Behind this cover sits the banking computer of a lobby robot. Service staff take the cover off; the public sees it every day.

- Datum: the centre of the opening in the robot's painted back, 202 mm wide and 232 high, with corners of radius 26.
- The back is upright here. Its level section is half an oval, |x/173|³ + |y/140|³ = 1 in mm, with a wall of 2.9 mm. The cover must lie flush, with an even gap.
- Four legs on the computer's tray carry it from behind; they are bonded to its inner face and come off with it. Each leg's M3 screw, with a 5.5 mm head, lies at ±64 mm across and ±92 mm up, and must be reached from outside with the cover in place.
- The computer gives off 10 W, which must escape without a fan.
- It carries only its own weight.
- 150 a year.

Flush means the same curve and the same wall as the back round it. The cover is vacuum-formed from 3 mm ABS sheet, then routed and painted. The curve is only about 10 mm deep over the width, so the sheet hardly thins and ends at 2.9 mm. At this volume, one simple forming tool costs far less than an injection mould.

It measures 200 × 230 mm with corners of radius 25, which leaves 1 mm of gap all round.

Ten slots of 66 × 6 mm, in two columns, open about 3,900 mm² for the computer's warm air. They are routed in the same set-up as the outline.

Four 10 mm holes in line with the legs' screws pass the 5.5 mm heads and a key, so the cover comes off without a latch or visible screw heads on its face.

The part in FreeCAD (millimetres):

```python
"""Rear hatch, in the robot's coordinates: z runs up from the floor, and the opening's centre lies at x = 0, z = 863.
The body's back mirrors its front, so the hatch is built facing the front (-y) and turned half round about z when placed."""

import math
import FreeCAD as App
import Part
from FreeCAD import Vector

UP = Vector(0, 0, 1)
FRONT = Vector(0, -1, 0)
BACK = Vector(0, 1, 0)
SIDES = (1, -1)  # the robot's left is +x
CORNERS = [(1, -1), (-1, -1), (1, 1), (-1, 1)]


def oval(a, b, n, turn):
    """A point of the oval with half widths a and b; n is 2 for an ellipse and 3 for a full one."""
    c, s = math.cos(math.radians(turn)), math.sin(math.radians(turn))
    r = (abs(c) ** n + abs(s) ** n) ** (-1 / n)
    return a * r * c, b * r * s


TORSO = (173, 140, 3)  # the body keeps this section from z = 690 to z = 1030
TORSO_Z = (690, 1030)
SHELL_WALL, SHELL_DRAFT = 2.9, 2  # the wall of the back and of this cover, and the draft at the body's side seams
ACCESS_HOLE = 10
HATCH_Z, HATCH_SIZE, HATCH_CORNER = 863, (200, 230), 25
VENT_SLOT = (66, 6)
HATCH_VENTS = [(s * 40, HATCH_Z + 12 * k) for s in SIDES for k in range(-2, 3)]
HATCH_SEATS = [(i * 64, HATCH_Z + j * 92) for i, j in CORNERS]


def torso_skin(z, turn):
    a, b, n = TORSO
    x, y = oval(a, b, n, turn)
    return Vector(x * (1 - y / a * math.tan(math.radians(SHELL_DRAFT)) * math.exp(-(y / 60) ** 2)), -y, z)


def torso_normal(z, turn):
    return UP.cross(torso_skin(z, turn + 0.1) - torso_skin(z, turn - 0.1)).normalize()


def torso_point(z, turn, depth=0.0):
    """A point at this depth under the front half of the skin, so many degrees round from the left seam."""
    return torso_skin(z, turn) - torso_normal(z, turn) * depth


def torso_half(depth=0.0, past=6):
    """The front half of the body as a solid, this far under the skin; it runs past the seam."""
    sections = []
    for z in TORSO_Z:
        points = [torso_point(z, -past + (180 + 2 * past) * i / 24, depth) for i in range(25)]
        curve = Part.BSplineCurve()
        curve.interpolate(Points=points, Parameters=[float(i) for i in range(25)])
        sections.append(Part.Wire([curve.toShape(), Part.LineSegment(points[-1], points[0]).toShape()]))
    return Part.makeLoft(sections, True, True)


def slab(width, height, corner, y0, y1):
    """A rounded rectangle about the hatch's centre, from y0 to y1."""
    box = Part.makeBox(width, y1 - y0, height, Vector(-width / 2, y0, HATCH_Z - height / 2))
    return box.makeFillet(corner, [e for e in box.Edges if e.BoundBox.YLength > (y1 - y0) / 2])


def vent(x, z):
    """A level slot through the front, centred at x and z."""
    length, width = VENT_SLOT
    r = width / 2
    h = length / 2 - r
    outline = Part.Wire([
        Part.LineSegment(Vector(x - h, 0, z - r), Vector(x + h, 0, z - r)).toShape(),
        Part.Arc(Vector(x + h, 0, z - r), Vector(x + h + r, 0, z), Vector(x + h, 0, z + r)).toShape(),
        Part.LineSegment(Vector(x + h, 0, z + r), Vector(x - h, 0, z + r)).toShape(),
        Part.Arc(Vector(x - h, 0, z + r), Vector(x - h - r, 0, z), Vector(x - h, 0, z - r)).toShape(),
    ])
    return Part.Face(outline).extrude(FRONT * 300)


hatch = slab(*HATCH_SIZE, HATCH_CORNER, -200, -50)
hatch = hatch.common(torso_half())
hatch = hatch.cut(torso_half(SHELL_WALL, 9))
for x, z in HATCH_VENTS:
    hatch = hatch.cut(vent(x, z))
for x, z in HATCH_SEATS:
    hatch = hatch.cut(Part.makeCylinder(ACCESS_HOLE / 2, 280, Vector(x, -300, z), BACK))

result = hatch
Part.show(result)
```
